This is the back half of a handheld yarn hardness tester's housing, with the battery bay. Heights count from the ball's tip, widths from the stem's axis, depths back from the joint.
- Front shell: rebate 1.5 mm deep; screws from behind at (±12.5, 76) and (±20, 156.5).
- Metal frame, 16 mm wide, back at depth 5: M2 screws at (±6, 104) and (±6, 136), and a lock screw at (0, 137), all reached from the bay.
- Two AAA cells, up to 10.5 x 44.5 mm, axes at ±15, depth 6. Contacts 0.4 mm thick, 50 mm apart, centred at height 122.5; springs push 3.2 N per cell.
- Door 44 x 56.8 x 1.5 mm from height 94, with two tongues at ±12 and a latch on top.
- Collar: 25 mm cup, heights 48 to 54. Stem 14 mm, knob shank 8.5 mm.
- Data socket: 4 mm nose through the right side, seen from the front, at height 139.5; its axis is 1.5 mm in front of the joint.
- At most 80 mm wide, 25 mm deep.
- 3,000 a year.

The frame lies between the cells, so the bay floor is folded over it as a tunnel. The tunnel's 1.2 mm roof rests on the frame, and the four M2 screws clamp it there. A 3.8 mm hole in the same roof reaches the lock screw. All five screws can be reached once the door and cells are out.

It is an ABS moulding, 13 mm deep with 2 mm walls and 1.5° of draft. The bay is 41 mm wide, which gives each cell about 10.9 mm. At both ends, slots with keepers 0.8 to 1 mm thick hold the contacts and leave a 7 mm gap towards the cell. Small holes let the solder tags through.

The door sits in a 1.5 mm recess. The pockets for its tongues open to the inside, so the mould's core can form them. A nail recess gives a finger access to the latch.

Wells sink the case screws deep, to seats 0.3 mm behind the joint. A tongue round the edge locates the front shell.

The model, in CadQuery:

```python
"""Rear shell."""

import math
import cadquery as cq

STROKE = 2.5
FACE_Z = STROKE
RING_D = 45
PLATE_H = 7.3
BODY_H = 20.7
BODY_TRAVEL = 2.5
BODY_Z = FACE_Z + PLATE_H + BODY_TRAVEL
STEM_Z = BODY_Z + BODY_H
SHANK_D = 14
SHOULDER_H = 36
COLLAR_Z = 39
COLLAR_H = 15
CUP_D = 25
CUP_H = 6
CUP_GAP = 0.5
FRAME_Z = STEM_Z + SHOULDER_H
FRAME_W = 16
FRAME_BACK = 5
BRIDGE_FROM = 65
BRIDGE_TO = 71
LOCK_H = (BRIDGE_FROM + BRIDGE_TO) / 2  # a nylon-tipped set screw, reached from the battery bay, locks the adjuster
LOCK_HOLE = 3.8
MOUNT_SCREWS = [(x, z) for z in (104, 136) for x in (-6, 6)]  # hold the frame to the rear shell, under the battery door
KNOB_SHANK_D = 8.5
CELL_SPRING = (0.45, 5.5, 3.5, 8.5, 5)
SIDE = [(46, 13, 12.2), (53, 13.1, 12.2), (60, 13.9, 12), (66, 15.6, 11.2), (72, 18.6, 10.3), (79, 23.3, 9.4),
        (86, 27.3, 8.5), (93, 29.9, 7.7), (102, 31.5, 7), (114, 32.4, 6.5), (127, 32.5, 6), (143, 31.7, 5.3)]
TOP_Z, CROWN_R, CORNER_X, CORNER_R, CORNER_ANGLE, TOP_EDGE = 164.5, 150, 23.8, 6.5, 8, 4.8
HALF_DEPTH, DRAFT = 13, 1.5
WALL, RIB, LIP_H, LIP_PLAY, PLAY = 2, 1.2, 1.5, 0.1, 0.15
NECK_Z = COLLAR_Z + COLLAR_H
PORT_Z = 139.5
PORT_Y = -1.5
PORT_X = 31.9
NOSE_D = 4
SCREW_HOLE = 2.4
HEAD_HOLE = 4.6
HEAD_Y = 0.3
NECK_SCREWS, TOP_SCREWS = [(-12.5, 76), (12.5, 76)], [(-20, 156.5), (20, 156.5)]
CASE_SCREWS = NECK_SCREWS + TOP_SCREWS
CELL_X, CELL_Y, CELL_L, BAY_Z, BAY_W, BAY_FLOOR, BAY_R = 15, 6, 44.3, 122.5, 41, 0.8, 4
CONTACT_T = 0.4
CONTACT_W = 9.6
CONTACT_LOW = -4
LINK_LOW = 1
PIP_H = 0.7
TAG_W = 2.4
KEEPER_T = 1
KEEPER_GAP = 7
CONTACT_SPAN = CELL_L + PIP_H + CELL_SPRING[-1]
BAY_LOW, BAY_HIGH = BAY_Z - CONTACT_SPAN / 2, BAY_Z + CONTACT_SPAN / 2
DOOR_Z, DOOR_W, DOOR_L, DOOR_T, DOOR_R = 94, 44, 56.8, 1.5, 3
DOOR_Y = HALF_DEPTH - DOOR_T
TONGUE_X, TONGUE_W, TONGUE_L = 12, 6, 1.8
LATCH_W = 8
LATCH_T = 1.2
LATCH_OUT = 3
NAIL_W = 11
NAIL_L = 3


def level(y):
    """The plane at depth y, seen from the front."""
    return cq.Workplane("XZ", origin=(0, y, 0))


def rounded(y, middle, width, length, radius, amount):
    """A plate with round corners, drawn at depth y and extruded toward the front."""
    return level(y).center(*middle).rect(width, length).extrude(amount).edges("|Y").fillet(radius)


def flared(y, points, width, height):
    """Slots of the given size at depth y that widen toward the door."""
    depth = DOOR_Y - y
    growth = 2 * depth * math.tan(math.radians(0.6))
    return level(DOOR_Y).pushPoints(points).rect(width + growth, height + growth).extrude(depth, taper=0.6)


def housing_section(depth, wall):
    """The housing's outline at a depth from the seam, taken wall inside its skin."""
    def inset(edge):
        r, full = edge - wall, HALF_DEPTH - wall
        return wall + depth * math.tan(math.radians(DRAFT)) + r - r * math.sqrt(1 - (max(depth, 0) / full) ** (2 * full / r))

    crown = cq.Vector(0, TOP_Z - CROWN_R)
    corner = crown + cq.Vector(CORNER_X, math.sqrt((CROWN_R - CORNER_R) ** 2 - CORNER_X ** 2))
    angle, radius = math.radians(CORNER_ANGLE), CORNER_R - inset(TOP_EDGE)
    out, up = cq.Vector(math.cos(angle), math.sin(angle)), (corner - crown).normalized()
    ends, heights = [cq.Vector(0, 1), cq.Vector(-out.y, out.x)], [z for z, _, _ in SIDE] + [corner.y]
    rim = cq.Edge.makeSpline([cq.Vector(x, z) for z, x, _ in SIDE] + [corner + out * CORNER_R], ends,
                             parameters=heights, scale=False)
    points = []
    for z, x, edge in SIDE:
        along = rim.tangentAt(z, mode="parameter")
        points.append((x - along.y * inset(edge), z + along.x * inset(edge)))
    start, bend, shoulder = [(p.x, p.y) for p in (corner + out * radius,
                                                  corner + (out + up).normalized() * radius,
                                                  corner + up * radius)]
    points.append(start)
    return (
        level(depth)
        .spline(points, tangents=ends, parameters=heights, scale=False)
        .threePointArc(bend, shoulder)
        .threePointArc((0, TOP_Z - inset(TOP_EDGE)), (-shoulder[0], shoulder[1]))
        .threePointArc((-bend[0], bend[1]), (-start[0], start[1]))
        .spline([(-x, z) for x, z in reversed(points)], tangents=[cq.Vector(t.x, -t.y) for t in reversed(ends)],
                parameters=[-h for h in reversed(heights)], scale=False)
        .close()
    )


def hull(wall=0):
    """The rear half of the housing as a solid; it starts a little beyond the seam."""
    depths = [(HALF_DEPTH - wall) * math.sin(math.radians(a)) for a in (-12, 4, 20, 35, 48, 60, 71, 81, 90)]
    return cq.Workplane(obj=cq.Solid.makeLoft([housing_section(d, wall).val() for d in depths]))


def shell_half(fittings):
    """A shell with its lip, its spigot for the collar, the rib under the frame, and its own fittings inside."""
    rib = (  # this rib centres the stem under the frame
        level(HALF_DEPTH)
        .center(0, FRAME_Z - RIB / 2 - PLAY)
        .rect(DOOR_W, RIB + 0.1)
        .extrude(HALF_DEPTH, taper=0.6)
    )
    room = hull(WALL).cut(fittings).cut(rib)

    tongue = (  # tongue on the rear shell, rebate in the front one
        housing_section(0, WALL / 2 + LIP_PLAY)
        .extrude(LIP_H)
        .cut(level(0).center(0, NECK_Z / 2 + WALL + PLAY).rect(DOOR_W, NECK_Z).extrude(LIP_H))
    )
    spigot, end = CUP_D - 2 * LIP_PLAY, NECK_Z - CUP_H + CUP_GAP
    collar = (
        cq.Workplane("XZ")
        .polyline([(0, 0), (RING_D / 2, 0), (RING_D / 2, NECK_Z + 1), (spigot / 2, NECK_Z + PLAY), (spigot / 2, end), (0, end)])
        .close()
        .revolve(360, (0, 0, 0), (0, 1, 0))
    )
    half = (
        hull()
        .cut(level(0).rect(3 * TOP_Z, 3 * TOP_Z).extrude(HALF_DEPTH))
        .union(tongue)
        .cut(room)
        .cut(collar)
    )

    # Openings for the knob, the data socket and the stem, each open toward the other shell
    for origin, normal, y, d in (((0, 0, TOP_Z), (0, 0, 1), 0, KNOB_SHANK_D), ((0, 0, FRAME_Z), (0, 0, 1), 0, SHANK_D),
                                 ((PORT_X, 0, PORT_Z), (1, 0, 0), PORT_Y, NOSE_D)):
        half = half.cut(
            cq.Workplane(cq.Plane(origin, (0, 1, 0), normal))
            .center(y - WALL, 0)
            .slot2D(2 * WALL + d + 2 * PLAY, d + 2 * PLAY)
            .extrude(WALL + 1, both=True)
        )
    return half


def bay(grow=0):
    """The room for the cells, one each side of a tunnel whose roof carries the frame."""
    length = CONTACT_SPAN + 2 * (CONTACT_T + grow if grow else -KEEPER_T)
    width, height = FRAME_W + 1 + 2 * (RIB - grow), 2 * (FRAME_BACK + RIB - grow)
    narrow = width / 2 - height / math.tan(math.radians(89))
    tunnel = (
        cq.Workplane("XY", origin=(0, 0, BAY_Z))
        .polyline([(-width / 2, -height / 2), (width / 2, -height / 2), (narrow, height / 2), (-narrow, height / 2)])
        .close()
        .extrude(length, both=True)
    )
    return (
        level(DOOR_Y)
        .center(0, BAY_Z)
        .rect(BAY_W + 2 * grow, length + 0.2)
        .extrude(DOOR_Y - BAY_FLOOR + grow, taper=0.6)
        .edges("|Z")
        .edges("<Y")
        .fillet(BAY_R + grow)
        .cut(tunnel)
    )


def screw_wells(grow=0):
    return (
        level(HALF_DEPTH + 1)
        .pushPoints(CASE_SCREWS)
        .circle(HEAD_HOLE / 2 + PLAY + grow)
        .extrude(HALF_DEPTH + 1 - HEAD_Y + grow * (HEAD_Y + LIP_H) / RIB, taper=0.6)
    )


def catches():
    """Pockets under the rear wall for the door's tongues."""
    return (
        level(DOOR_Y + LIP_PLAY)
        .pushPoints([(-TONGUE_X, DOOR_Z - 0.3), (TONGUE_X, DOOR_Z - 0.3)])
        .rect(TONGUE_W + 1, 2 * TONGUE_L + 0.4)
        .extrude(WALL)
    )


middle, top = (0, DOOR_Z + DOOR_L / 2), (0, DOOR_Z + DOOR_L)
fittings = (
    bay(RIB)
    .union(screw_wells(RIB))
    .union(rounded(HALF_DEPTH, middle, DOOR_W + 2 * DOOR_T, DOOR_L + 2 * WALL, DOOR_R, 2 * DOOR_T))
    # the barb catches under this ledge
    .union(rounded(HALF_DEPTH, top, NAIL_W + 2 * DOOR_T, 2 * (LATCH_OUT + NAIL_L + DOOR_T), DOOR_R, 2 * DOOR_T))
)

shell = (
    shell_half(fittings)
    .cut(rounded(DOOR_Y, middle, DOOR_W + 2 * PLAY, DOOR_L + 2 * PLAY, DOOR_R + PLAY, -WALL))
    .cut(rounded(DOOR_Y, top, NAIL_W, 2 * (LATCH_OUT + NAIL_L), WALL, -WALL))
)

# room for the latch
shell = shell.cut(
    level(HALF_DEPTH)
    .center(0, DOOR_Z + DOOR_L + (LATCH_OUT - LATCH_T - PLAY) / 2)
    .rect(LATCH_W + 1, LATCH_OUT + LATCH_T + 2 * PLAY)
    .extrude(2 * WALL)
)
shell = shell.cut(bay()).cut(screw_wells()).cut(catches())

for way in (-1, 1):  # T-slots for the contacts at both ends
    z = BAY_Z + way * (CONTACT_SPAN + CONTACT_T) / 2
    for slot_z, width, height in ((z, CONTACT_W - 0.1, CONTACT_T), (z - way * KEEPER_T, KEEPER_GAP, 2 * KEEPER_T)):
        shell = shell.cut(flared(CELL_Y + CONTACT_LOW, [(-CELL_X, slot_z), (CELL_X, slot_z)], width, height))

# the link crosses the tunnel
shell = shell.cut(flared(CELL_Y + LINK_LOW, [(0, BAY_HIGH + CONTACT_T - KEEPER_T)], 2 * CELL_X, 2 * KEEPER_T))

# holes for the solder tags and the screws
shell = shell.cut(
    level(CELL_Y)
    .pushPoints([(-CELL_X, BAY_LOW + PLAY), (CELL_X, BAY_LOW + PLAY)])
    .rect(TAG_W + 2 * PLAY, 2 * (CONTACT_T + PLAY))
    .extrude(HALF_DEPTH)
)
shell = shell.cut(level(CELL_Y).pushPoints(CASE_SCREWS).circle(SCREW_HOLE / 2).extrude(HALF_DEPTH))

# holes for the frame's screws and the adjuster's lock
shell = shell.cut(level(FRAME_BACK).pushPoints(MOUNT_SCREWS).circle(SCREW_HOLE / 2).extrude(WALL, both=True))
shell = shell.cut(level(FRAME_BACK).center(0, FRAME_Z + LOCK_H).circle(LOCK_HOLE / 2).extrude(WALL, both=True))

result = shell
```
